The body of a robot's servo motor holds the wound stator against 12 Nm, carries its heat outward and joins two end castings whose joint faces are 100 mm apart. Measured from the front joint face, a 110 mm spigot enters 6 mm deep, the steel stack (112.2 mm across, 60 mm long) starts at 18 mm, and a 112 mm spigot enters 6 mm from the rear. Each spigot carries an O-ring of 2 mm cord, which seals against the body's bore. The stack must stay tight at 150 °C. The body must stay within a 130 mm square and leave room for the 16 mm washers of four M8 bolts, which lie on the diagonals on a 145 mm circle; it is hosed down in service, and 4,000 are needed a year.

The section is the same from end to end, so it is sawn from a 6063-T6 extrusion and bored in one chucking, which keeps both spigot bores and the stator seat in line. The 112 mm seat gives 0.2 mm of interference. Aluminium outgrows steel by 0.0013 mm per kelvin here, so 0.03 mm is left at 150 °C. The mean hoop stress when cold is at most 0.2/112 × 69 GPa = 123 MPa. A shoulder at 18 mm stops the stack, with an undercut so that the sheets seat squarely.

The outside is 129 mm across flats. Each flat ends in a lobe on one side, with an M5 thread at both ends, and in a channel on the other. The channels clear the washers by about 0.3 mm. The wall is still about 8 mm beside them. A 3 mm dowel hole in each end face clocks the castings.

The model, in OpenSCAD:

```openscad
// Stator housing.

$fn = 96;

eps = 0.01;

LEAD = 0.5;  // half the length of each bore's lead-in chamfer, which leans 30 degrees from the axis
UNDERCUT = 0.4;  // DIN 509 E, where a sharp edge seats on a shoulder
PITCH = 0.8;  // M5
DRILL_POINT = 140;
DOWEL_D = 3;
DOWEL_DEPTH = 4;
FLANGE_T = 13;
FRONT_SPIGOT_D = 110;
BODY_W = 129;
HOUSING_L = 100;
FLAT_END = 37.5;
FLAT_END_R = 5.5;
LOBE_END = 43;
LOBE_R = 7;  // leaves room for an ISO 7089 M8 washer under each mounting bolt
CHANNEL_FLOOR = 45.5;
CHANNEL_R = 8;
TIE_AT = [-36.5, 57.5];
TIE_THREAD = 17;
JOINT_DOWEL_AT = [-26, 59.5];
STATOR_D = 112;
STACK_X = 31;

// A corner with its radius, turned about the motor's axis.
function turned_by(corner, angle) = [
    corner[0] * cos(angle) - corner[1] * sin(angle),
    corner[0] * sin(angle) + corner[1] * cos(angle),
    corner[2]
];

QUARTERS = [0, 90, 180, 270];
HALF = BODY_W / 2;
BODY_SIDE = [
    [FLAT_END, HALF, FLAT_END_R],
    [-LOBE_END, HALF, LOBE_R],
    [-LOBE_END, CHANNEL_FLOOR, CHANNEL_R]
];
BODY = [for (a = QUARTERS, p = BODY_SIDE) turned_by(p, a)];

function xy(p) = [p[0], p[1]];
function unit(v) = v / norm(v);

// The arc that rounds corner p, between its neighbours a and b.
function rounded(a, p, b, r) =
    let (
        u = unit(a - p),
        v = unit(b - p),
        half = acos(u * v) / 2,
        centre = p + unit(u + v) * r / sin(half),
        start = p + u * r / tan(half) - centre,
        from = atan2(start[1], start[0]),
        turn = sign(u[1] * v[0] - u[0] * v[1]) * (180 - 2 * half),
        steps = ceil($fn * abs(turn) / 360)
    )
    [for (i = [0 : steps]) centre + r * [cos(from + turn * i / steps), sin(from + turn * i / steps)]];

// Straight lines with rounded corners.
module outline(corners) {
    n = len(corners);
    polygon([
        for (i = [0 : n - 1])
            each rounded(xy(corners[(i + n - 1) % n]), xy(corners[i]), xy(corners[(i + 1) % n]), corners[i][2])
    ]);
}

function point_of(d) = d / 2 / tan(DRILL_POINT / 2);

function drilled_depth(thread) = thread + 2 * PITCH;

// A blind tapped hole that runs down from z = 0.
module tapped(d, thread) {
    core = d - PITCH;
    depth = drilled_depth(thread);
    rotate_extrude()
        polygon([
            [0, eps], [d / 2, eps], [d / 2, -thread], [core / 2, -thread],
            [core / 2, -depth], [0, -depth - point_of(core)]
        ]);
}

// A drilled hole that runs down from z = 0.
module blind(d, depth) {
    rotate_extrude()
        polygon([[0, eps], [d / 2, eps], [d / 2, -depth], [0, -depth - point_of(d)]]);
}

module from_rear(point, z) {
    translate([point[0], point[1], z]) children();
}

module from_front(point, z) {
    translate([point[0], point[1], z]) rotate([180, 0, 0]) children();
}

HOUSING_BORE = [
    [FRONT_SPIGOT_D / 2 + 2 * LEAD * tan(30), 0],
    [FRONT_SPIGOT_D / 2, 2 * LEAD],
    [FRONT_SPIGOT_D / 2, STACK_X - FLANGE_T],
    [STATOR_D / 2 + UNDERCUT, STACK_X - FLANGE_T],
    [STATOR_D / 2 + UNDERCUT, STACK_X - FLANGE_T + 1],
    [STATOR_D / 2, STACK_X - FLANGE_T + 2.5],
    [STATOR_D / 2, HOUSING_L - 2 * LEAD],
    [STATOR_D / 2 + 2 * LEAD * tan(30), HOUSING_L]
];

module bore() {
    rotate_extrude($fn = 240)
        polygon([
            [0, -eps],
            [HOUSING_BORE[0][0], -eps],
            each HOUSING_BORE,
            [HOUSING_BORE[7][0], HOUSING_L + eps],
            [0, HOUSING_L + eps]
        ]);
}

module housing() {
    difference() {
        linear_extrude(HOUSING_L) outline(BODY);
        bore();
        for (a = QUARTERS) rotate(a) {
            from_front(TIE_AT, 0) tapped(5, TIE_THREAD);
            from_rear(TIE_AT, HOUSING_L) tapped(5, TIE_THREAD);
        }
        from_front(JOINT_DOWEL_AT, 0) blind(DOWEL_D, DOWEL_DEPTH + 1);
        from_rear(JOINT_DOWEL_AT, HOUSING_L) blind(DOWEL_D, DOWEL_DEPTH + 1);
    }
}

housing();
```
